On the back of a robot's base a small battery keeps the position sensors' counts alive, and this cover protects it from knocks, dust and splashes. From the battery's centre on the flat plate, the battery and its clip take up 29 mm in x, 74 mm in y and 18 mm in height. A plug of Ø8 stands at x = 12, y = 39, and its leads arch to 29 mm. M3 threads wait at x = 0, y = ±47.5, and a sponge seal under the rim is to be squeezed to 1.3 mm. A cable gland, turned with a flat of its hexagon toward the cover, begins at x = −25.5 and a screw head at x = 36. The battery is changed every few years; 500 robots are built a year.

This is a thin box with one open side, so I mould it in PC-ABS, which is tough against knocks. It leaves the tool straight along its depth.

Outside it is 46 × 104 mm at the rim and 35 mm deep, with 2.5 mm walls. Inside that gives 41 × 99 mm, but 84 mm in y between the 2.1 mm walls round the screw notches, where the clip takes 74 mm. There is nearly 34 mm of height with the seal, so the leads can arch without being pressed. At x = −23 it stops 2.5 mm short of the gland. The sides taper by 1.2 mm over the depth for release, and the top edge is rounded at 5 mm.

The two screws sit in 7 mm notches that open to the ends, so a key reaches them from outside and the sealed room stays closed. Their seats are only 2.7 mm over the rim. Each has a 4.5 mm hole for a steel sleeve, 4 mm long, that stands on the plate. The sleeve takes the screw's force and stops the squeeze at 1.3 mm.

The model, in OpenSCAD:

```openscad
// Battery box. Its rim lies on z = 0, which is 1.3 over the plate when the seal is squeezed; x and y run from the battery's centre.

$fn = 96;

COVER_WALL = 2.5;
COVER_GASKET = 1.3;
SLEEVE = 4.5;
SLIP = 0.02;
BATTERY_BOX = [46, 104, 35];
CORNER = 8;
DRAFT = 1.2;  // how far the walls lean in at the top

SMALL_SEAT = 4 - COVER_GASKET;
SCREW_WIDTH = 7;
BATTERY_BOX_SCREWS = [for (s = [1, -1]) [0, s * (BATTERY_BOX[1] / 2 - 4.5), s * 90]];

// A drafted block with round corners and a fillet round its top; r0 and r1 are the corner radii at z0 and z1.
module slab(z0, r0, z1, r1, fillet) {
    lean = atan((r0 - r1) / (z1 - z0));
    centre = [r1 - fillet * tan((90 - lean) / 2), z1 - fillet];
    steps = 24;
    arc = [for (i = [0:steps])
        let (a = lean + (90 - lean) * i / steps)
        centre + fillet * [cos(a), sin(a)]];

    hull()
        for (a = [-1, 1], b = [-1, 1])
            translate([a * (BATTERY_BOX[0] / 2 - CORNER), b * (BATTERY_BOX[1] / 2 - CORNER), 0])
                rotate_extrude()
                    polygon(concat([[0, z0], [r0, z0]], arc, [[0, z1]]));
}

// A groove round a screw that opens toward the cover's edge.
module notch(spot, width, z0, z1, taper) {
    grow = (z1 - z0) * tan(taper);
    translate([spot[0], spot[1], z0])
        rotate(spot[2])
            hull() {
                cylinder(h = z1 - z0, r1 = width / 2, r2 = width / 2 + grow);
                translate([30, 0, 0])
                    cylinder(h = z1 - z0, r1 = width / 2 + 3, r2 = width / 2 + 3 + grow);
            }
}

// The hole for a screw's sleeve.
module sleeve_hole(spot, seat) {
    r = SLEEVE / 2;
    translate([spot[0], spot[1], 0])
        rotate_extrude()
            polygon([[0, -1], [r - SLIP, -1], [r - SLIP, 0], [r + 0.015, seat + 1], [0, seat + 1]]);
}

// The outside with its screw notches and the holes for their sleeves.
module outer() {
    difference() {
        slab(0, CORNER, BATTERY_BOX[2], CORNER - DRAFT, 5);
        for (spot = BATTERY_BOX_SCREWS) {
            notch(spot, SCREW_WIDTH, SMALL_SEAT, 70, 1);
            sleeve_hole(spot, SMALL_SEAT);
        }
    }
}

// The inside with the walls round the screws.
module room() {
    r = CORNER - COVER_WALL;
    difference() {
        slab(-2, r + 0.07, BATTERY_BOX[2] - COVER_WALL, r - DRAFT, 5 - COVER_WALL);
        for (spot = BATTERY_BOX_SCREWS)
            notch(spot, SCREW_WIDTH + 2 * COVER_WALL - 1, -3, 71, 1);
    }
}

module battery_box() {
    difference() {
        outer();
        room();
    }
}

battery_box();
```
